A short lever straddles a corkscrew's nose and must swing freely about a brass bush. This part is its axle and must keep it on.

Distances run along the axle from the handle's middle plane, front positive. The bush has a 3.0 mm bore and reaches 4.25 mm each way. The lever's ears are 1 mm thick, from 4.35 to 5.35 on each side. The front ear's hole is 3.0 mm and the back ear's 2.2 mm; the axle is to turn with the lever.

The bottle's lip loads the lever with up to 230 N, shared by its two ears. A light spring returns the lever, so nothing may pinch the ears together. The closed tool is 13 mm thick, and the axle should not stand out beyond that. It is fitted last, from the front, for good. The joint gets wet. We need 100,000 a year.

Fitted last and for good means a rivet, but an ordinary one would squeeze the ears as it is set. So the shank has a shoulder. It is 2.9 mm thick from under the head to the inside of the back ear, 9.7 mm in all, and then drops to a 2.2 mm tail. The tail fills the back ear's hole and is spun over outside, so only that one ear is gripped, between shoulder and spun head. The front ear keeps its place, and the shank has 0.1 mm of play in the bush.

Stainless 304 stands the wet and is soft enough to cold-head and to spin. The tail is the thinnest place: 115 N over 3.8 mm² is 30 MPa in shear.

The front head is a dome 4.2 mm wide and 1.1 mm high, the back one 3.6 mm wide and 0.9 mm high. The whole rivet is 12.7 mm long, within the tool's 13 mm.

The model, in FreeCAD:

```python
"""Lever rivet."""

import math

import FreeCAD as App
import Part
from FreeCAD import Vector

CORE_T = 2.5
LINER_T = 1.2
STEEL = CORE_T / 2 + LINER_T
WAVE_HIGH = 0.5
RIVET_HEAD, RIVET_DOME = 4.2, 1.1
RIVET_D, TAIL_D, TAIL_HEAD, TAIL_DOME = 2.9, 2.2, 3.6, 0.9
SHEET_T = 1.0
LEVER_GAP = 0.4
STEP = SHEET_T + LEVER_GAP
EAR_Z = STEEL + WAVE_HIGH + SHEET_T  # 0.3 short of the bush's ends


def dome_mid(radius, height):
    """Middle of a dome's arc: distance from the axis, drop from the crown."""
    chord = math.hypot(radius, height)
    return chord / 2, chord * (chord - radius) / (2 * height)


half, shoulder = EAR_Z + STEP, -EAR_Z - LEVER_GAP
top, rim = Vector(0, 0, half + RIVET_DOME), Vector(RIVET_HEAD / 2, 0, half)
tip, tail_rim = Vector(0, 0, -half - TAIL_DOME), Vector(TAIL_HEAD / 2, 0, -half)
head_x, head_drop = dome_mid(RIVET_HEAD / 2, RIVET_DOME)
tail_x, tail_drop = dome_mid(TAIL_HEAD / 2, TAIL_DOME)

head = Part.Arc(top, Vector(head_x, 0, top.z - head_drop), rim).toShape()
shank = Part.makePolygon([
    rim,
    Vector(RIVET_D / 2, 0, half),
    Vector(RIVET_D / 2, 0, shoulder),
    Vector(TAIL_D / 2, 0, shoulder),
    Vector(TAIL_D / 2, 0, -half),
    tail_rim,
])
tail = Part.Arc(tail_rim, Vector(tail_x, 0, tip.z + tail_drop), tip).toShape()
axis = Part.LineSegment(tip, top).toShape()

profile = Part.Face(Part.Wire([head] + shank.Edges + [tail, axis]))
result = profile.revolve(Vector(0, 0, 0), Vector(0, 0, 1), 360)
Part.show(result)
```
